Two covers a year are needed to close the rear of a robot's wrist, a square tube that holds a small stepper motor and its leads. With the tube's rear face as zero, its outside is 54 mm square with 8 mm corners, its room is 43 mm square with 4.5 mm chamfers in the corners, and the motor's back is 7 mm inside; only the thick corners can take a screw. The cover keeps fingers and leads off the motor, lets its warmth out, and carries no load but a knock as the wrist swings indoors.

A flat lid with the tube's own outline is enough, printed in PETG on its outer face, so that the visible side is the smooth one.

It is 4.5 thick. That lets the heads of two 2.2 mm tapping screws sink 2 mm and leaves 2.5 beneath them. The screws stand in opposite corners, 22 mm from both centre lines, where the room's chamfer leaves the most plastic. Two are enough, because a plug on the inner face locates the lid. The plug is 1.5 high and 0.2 smaller than the room on each side, with the same chamfered corners and a small lead-in, and it stays 5.5 clear of the motor.

Five slots of 28 x 3, 6 mm apart, let the warm air out. A fingertip doesn't pass a 3 mm slot, and the 3 mm bars between them print without trouble.

CAD program (build123d, mm):

```python
"""Wrist cover."""

from build123d import *

Z = Vector(0, 0, 1)
UP = (Align.CENTER, Align.CENTER, Align.MIN)
CUT = Mode.SUBTRACT


def on_z(points, z):
    return [(x, y, z) for x, y in points]


CLEAR = {2: 2.5, 3: 3.4, 4: 4.5, 5: 5.5}  # clearance holes
HEAD_ROOM = {2: 4.8, 3: 6.2, 4: 7.8, 5: 9.5}  # counterbores
SLIP = 0.2  # play on each side of the plug
LEAD_IN = 0.5
WRIST = 54
WRIST_R = 8
WRIST_ROOM = 43
COVER_T = 4.5
ROOM_CORNER, COVER_PLUG, COVER_SUNK = 4.5, 1.5, 2
COVER_SCREWS = [(-22, -22), (22, 22)]
COVER_VENT, COVER_VENTS, COVER_VENT_PITCH = (28, 3), 5, 6  # for the motor's heat


def facing(point, way, x=None):
    """The place at a point whose z points that way."""
    return Plane(origin=point, x_dir=x, z_dir=way).location


def boss(points, way, d, length, mode=Mode.ADD):
    with Locations(*[facing(p, way) for p in points]):
        Cylinder(d / 2, length, align=UP, mode=mode)


def bore(points, way, d, depth):
    boss(points, way, d, depth, CUT)


with BuildPart() as cover:
    with BuildSketch():
        RectangleRounded(WRIST, WRIST, WRIST_R)
        with Locations(*COVER_SCREWS):
            Circle(CLEAR[2] / 2, mode=CUT)
    extrude(amount=-COVER_T)
    bore(on_z(COVER_SCREWS, -COVER_T), Z, HEAD_ROOM[2], COVER_SUNK)
    with BuildSketch() as plug:
        Rectangle(WRIST_ROOM - 2 * SLIP, WRIST_ROOM - 2 * SLIP)
        chamfer(plug.vertices(), ROOM_CORNER)
    extrude(amount=COVER_PLUG)
    chamfer(cover.edges().group_by(Axis.Z)[-1], LEAD_IN)
    with BuildSketch():
        with GridLocations(0, COVER_VENT_PITCH, 1, COVER_VENTS):
            SlotOverall(*COVER_VENT)
    extrude(amount=COVER_T, both=True, mode=CUT)

result = cover.part
```
